Each powered joint of a prosthetic hand has a worm that walks round this fixed gear; only at the thumb's swing does the worm stand still and the gear turn. Six per hand, 1,200 a year. Datum: the joint's pin, x toward the worm in the open position, y toward the fingertip.
- Worm: hardened and polished steel, single start, module 0.6, pressure angle 25 degrees, pitch diameter 6.6 mm, outside diameter 7.7 mm, axis 9 mm from the pin. It travels from x toward y through 102 degrees.
- The gear stands in a slot 5 mm wide that moves round it.
- Pin 3 mm, fixed in a carrier; at the thumb's swing it is held in the palm, and carrier and gear turn on it. The carrier offers a flat at y = -4 and a 2.5 mm dowel, standing 2.3 mm out of it, on the axis x = 0.
- Torque: 0.89 N m running. A knock on the fingertip adds up to 2.8 N m with the worm at rest.
- Greased; no backlash adjustment after assembly.

With the pitch radius set by the centre distance, 9 - 3.3 = 5.7 mm, module 0.6 gives 19 teeth. Only the arc that the worm reaches is toothed: nine gaps, from -28 to 123 degrees, at least one tooth beyond each end of travel.

Hardened steel slides best on bronze, and hard-drawn phosphor bronze yields at about 450 MPa. The knock puts 2.8 N m / 5.7 mm = 490 N on the teeth. Straight teeth would touch the worm at points, so these wrap round it in a throat and touch along lines. The blank is turned and the teeth are generated on the mill. One tooth alone is estimated to reach 380 MPa, still to be tested. Its flank is worse off: 490 N / cos 25 = 541 N, on a line 4.8 mm long where the flank's radius is 2.4 mm, presses it with about 1,080 MPa; running torque makes 610. The bronze begins to yield under such a line at about 1.67 x 450 = 750 MPa, so a full knock on one tooth can dent it. How deep the dent is, and whether the worm still runs over it, must be tested before the series is cut.

The gear is 4.8 mm wide, 0.1 mm clear at each side of its slot. Its lower side is cut flat at y = -4 to bear on the carrier. The dowel is pressed into a 2.48 mm hole; at running torque it takes 0.89 N m / 4 mm = 222 N, or 45 MPa of shear. A knock makes about three times that, of which the flat bears a share; this is still to be tested.

The model, in build123d:

```python
"""Toothed segment. Cut from a throated worm wheel, whose teeth wrap the worm and touch it along lines. Its axis is z; x points to the finger's back, y to its tip."""

import math
from build123d import *

LEAD_IN = 0.3
PIN_D = 3
PIN_SEAT = 3.02
MODULE, TEETH, WORM_D, PRESSURE_ANGLE, BACKLASH = 0.6, 19, 6.6, 25, 0.03
PITCH_R = MODULE * TEETH / 2
CENTRES = PITCH_R + WORM_D / 2
WORM_LEAD = math.pi * MODULE
WORM_OD = 7.7
WORM_THREAD = 0.45 * WORM_LEAD  # thick at the pitch line: the hard steel gives up what the bronze teeth gain
SEGMENT_W, SEGMENT_SEAT, SEGMENT_PALM = 4.8, -4, -3.1
RIM_D, RIM_CHAMFER, THROAT_R, ROOT_R = 13, 0.4, WORM_D / 2 - MODULE, WORM_OD / 2 + MODULE / 4  # the radii are about the worm's axis
GAPS = [(k + 0.5) * 360 / TEETH for k in range(-2, 7)]  # only those that the worm reaches are cut
KEY_D = 2.5
KEY_SEAT = 2.48


def rounded(corners, closed=True):
    """Lines and arcs through corners (point, radius)."""
    spans = []
    for k, (p, r) in enumerate(corners):
        if not r:
            spans.append((p, None, p))
            continue
        a, b = (corners[k - 1][0] - p).normalized(), (corners[(k + 1) % len(corners)][0] - p).normalized()
        half = math.radians(a.get_angle(b)) / 2
        spans.append((p + a * (r / math.tan(half)), p + (a + b).normalized() * (r / math.sin(half) - r), p + b * (r / math.tan(half))))
    edges = []
    for k, (start, middle, end) in enumerate(spans):
        if middle is not None:
            edges.append(Edge.make_three_point_arc(start, middle, end))
        following = spans[(k + 1) % len(spans)][0]
        if (closed or k + 1 < len(spans)) and (following - end).length > 1e-5:
            edges.append(Edge.make_line(end, following))
    return Wire(edges)


def outline(corners):
    """A face with the corners (a, b) or (a, b, radius)."""
    turn = sum(p[0] * q[1] - q[0] * p[1] for p, q in zip(corners, corners[1:] + corners[:1]))
    return Face(rounded([(Vector(*c[:2]), c[2] if len(c) > 2 else 0) for c in corners[::1 if turn > 0 else -1]]))


def window(a0, a1, b0, b1, r=0):
    return outline([(a0, b0, r), (a1, b0, r), (a1, b1, r), (a0, b1, r)])


def along_z(face, z0, z1, mode=Mode.ADD):
    extrude(Plane.XY.offset(z0) * face, z1 - z0, dir=(0, 0, 1), mode=mode)


def turned(steps, mode=Mode.ADD):
    """Revolves corners (diameter, z) about z."""
    revolve(Plane.XZ * outline([(c[0] / 2, *c[1:]) for c in steps]), Axis.Z, mode=mode)


def hole(at, way, d, depth, sunk=0):
    """A flat-bottomed or through hole from a point, with a 90 degree mouth of diameter sunk."""
    mouth = [(sunk / 2, 0), (d / 2, (sunk - d) / 2)] if sunk else [(d / 2, 0)]
    shape = Solid.revolve(Plane.XZ * outline([(0, 0), *mouth, (d / 2, depth), (0, depth)]), 360, Axis.Z)
    add(Plane(at, z_dir=way) * shape, mode=Mode.SUBTRACT)


def turn(point, angle):
    """A point (x, y), turned about the pin from x toward y."""
    c, s = math.cos(math.radians(angle)), math.sin(math.radians(angle))
    return point[0] * c - point[1] * s, point[0] * s + point[1] * c


FAR = 100
CUT = Mode.SUBTRACT


def flank(z, side, height):
    """The point of the wheel that the worm's flank touches in the plane z, at this height under the worm's axis."""
    slope, screw, r = math.tan(math.radians(PRESSURE_ANGLE)), MODULE / 2, math.hypot(z, height)
    along = screw * math.atan2(z, height) + side * ((WORM_THREAD + BACKLASH) / 2 - (r - WORM_D / 2) * slope)
    contact = (height - WORM_D / 2) / (screw * z / r ** 2 + side * slope * height / r)
    return Vector(*turn((CENTRES - height, contact), math.degrees((along - contact) / PITCH_R)), z)


def tooth_gap(z):
    """The outline in the plane z of the gap that lies on +x."""
    deepest, shallowest = math.sqrt((WORM_OD / 2 + 0.1) ** 2 - z ** 2), CENTRES - RIM_D / 2 + 0.1
    left, right = (Edge.make_spline([flank(z, side, deepest + (shallowest - deepest) * k / 5) for k in range(6)]) for side in (1, -1))
    middle = (left @ 0) + (right @ 0)
    root = Vector(middle.X, middle.Y).normalized() * (CENTRES - math.sqrt(ROOT_R ** 2 - z ** 2)) + Vector(0, 0, z)
    return Wire([left, Edge.make_line(left @ 1, right @ 1), right, Edge.make_three_point_arc(right @ 0, root, left @ 0)])


RIM = [(RIM_D - 2 * RIM_CHAMFER, SEGMENT_W / 2), (RIM_D, SEGMENT_W / 2 - RIM_CHAMFER)]

gap = Solid.make_loft([tooth_gap((SEGMENT_W + 0.2) * k / 6) for k in range(-3, 4)])
with BuildPart() as segment:
    turned([(0, SEGMENT_W / 2), *RIM, *((d, -z) for d, z in RIM[::-1]), (0, -SEGMENT_W / 2)])
    Torus(CENTRES, THROAT_R, mode=CUT)
    with Locations(*(Rot(0, 0, angle) for angle in GAPS)):
        add(gap, mode=CUT)
    along_z(window(SEGMENT_PALM, FAR, SEGMENT_SEAT, FAR), -SEGMENT_W, SEGMENT_W, Mode.INTERSECT)  # the lower flat bears on the carrier, metal to metal
    hole((0, 0, SEGMENT_W / 2), (0, 0, -1), PIN_SEAT, SEGMENT_W, PIN_D + 2 * LEAD_IN)
    hole((0, SEGMENT_SEAT, 0), (0, 1, 0), KEY_SEAT, -SEGMENT_SEAT, KEY_D + LEAD_IN)

result = segment.part
```
